Two of a racing quadcopter's four rotors turn anticlockwise, seen from above. Design their propeller: 6,000 a year, and spares should be cheap because pilots break many.

- Class limit: 127 mm across. The next rotor's axis is 152.5 mm away.
- Mounting: a 5 mm stud on a flat seat 10 mm across. The stud is threaded from 5 to 11 mm above the seat. A nut with a face 7.8 mm across clamps the hub with about 1,200 N.
- Lift: 3 N at about 20,000 rpm. Motor torque: 0.035 N m continuous.
- Unloaded, the motor could reach 25,300 rpm.
- Dry outdoor use, up to 35 °C.

Cheap spares at 6,000 a year justify a mould. PA6-GF30 is stiff enough for thin blades and tougher in a crash than a brittle plastic.

I use 125 mm of the 127 mm allowed, because a larger disc lifts more per watt. The outer blade has a pitch of about 76 mm, chosen for the motor's torque; the lift is to be tested. The chord is 15 mm at mid-span, and the thickness falls from 2.3 mm near the hub to about 1 mm at the tip. At 20,000 rpm a 1.1 g blade pulls with 0.0011 x 0.029 x 2,094² = 140 N, or 8 MPa on its 18 mm² root.

The hub is 5 mm high, so the nut gets all 6 mm of thread, and 12 mm across, wider than the seat. Under the nut it bears 1,200 / 27 = 44 MPa. Nylon creeps at that, so the nut needs checking. The hub has 1° of draft both ways from the parting line, and the blade edges are 0.5 mm thick so that they fill.

The part in build123d (millimetres):

```python
"""Propeller CCW."""

from math import radians, tan
from build123d import *

PROP_D = 125
HUB_D, HUB_H, HUB_BORE, BLADE_Z, BLADE_LAND, DRAFT = 12, 5, 5.1, 2.7, 0.5, 1  # on the M5 stud
BLADE = [(3.5, 4.0, -4.0, 1.8, 2.6, 0.0), (9.5, 6.9, -5.7, 4.2, 2.3, 0.2), (15.5, 8.0, -6.0, 5.3, 1.9, 0.4), (21.5, 8.5, -5.7, 5.6, 1.7, 0.6),
         (27.5, 8.8, -5.3, 5.4, 1.5, 0.7), (33.5, 8.9, -4.9, 4.8, 1.4, 0.7), (39.5, 8.6, -4.6, 4.0, 1.3, 0.6), (45.5, 7.8, -4.2, 3.2, 1.2, 0.5),
         (51.5, 6.6, -3.9, 2.5, 1.1, 0.4), (57.5, 5.0, -3.5, 1.8, 1.0, 0.3), (63.5, 3.0, -3.2, 1.2, 0.9, 0.2)]
BLADE_TIP = [(57.5, 5.8), (61, 3.2), (PROP_D / 2, -0.6), (61.8, -2.7), (59.8, -4)]


def blade_points(row, side):
    """The aerofoil at one radius, from leading to trailing edge: side 1 is its back, -1 its face, 0 the camber line."""
    r, lead, trail, rise, thick, camber = row
    points = []
    for s in (0, 0.04, 0.15, 0.33, 0.55, 0.78, 1):
        half = BLADE_LAND / 2 + (thick - BLADE_LAND) / 2 * s ** 0.65 * (1 - s) / 0.33
        points.append((r, lead + (trail - lead) * s, BLADE_Z + rise * (0.5 - s) + 4 * camber * s * (1 - s) + side * half))
    return points


with BuildPart(mode=Mode.PRIVATE) as blade:
    for row in BLADE:
        back, face = ([p[1:] for p in blade_points(row, side)] for side in (1, -1))
        with BuildSketch(Plane.YZ.offset(row[0])):
            with BuildLine():
                Spline(back)
                Line(back[-1], face[-1])
                Spline(face[::-1])
                Line(face[0], back[0])
            make_face()
    loft()
    with BuildSketch():
        with BuildLine():
            Spline(BLADE_TIP)
            Polyline(BLADE_TIP[-1], (PROP_D, BLADE_TIP[-1][1]), (PROP_D, BLADE_TIP[0][1]), BLADE_TIP[0])
        make_face()
    extrude(amount=2 * HUB_H, both=True, mode=Mode.SUBTRACT)
with BuildPart() as propeller:
    with BuildSketch(Plane.XZ):
        lean = tan(radians(DRAFT))
        Polygon((0, 0), (HUB_D / 2 - BLADE_Z * lean, 0), (HUB_D / 2, BLADE_Z), (HUB_D / 2 - (HUB_H - BLADE_Z) * lean, HUB_H), (0, HUB_H), align=None)
    revolve(axis=Axis.Z)
    with PolarLocations(0, 2):
        add(blade.part)
    Hole(HUB_BORE / 2)

result = propeller.part
```
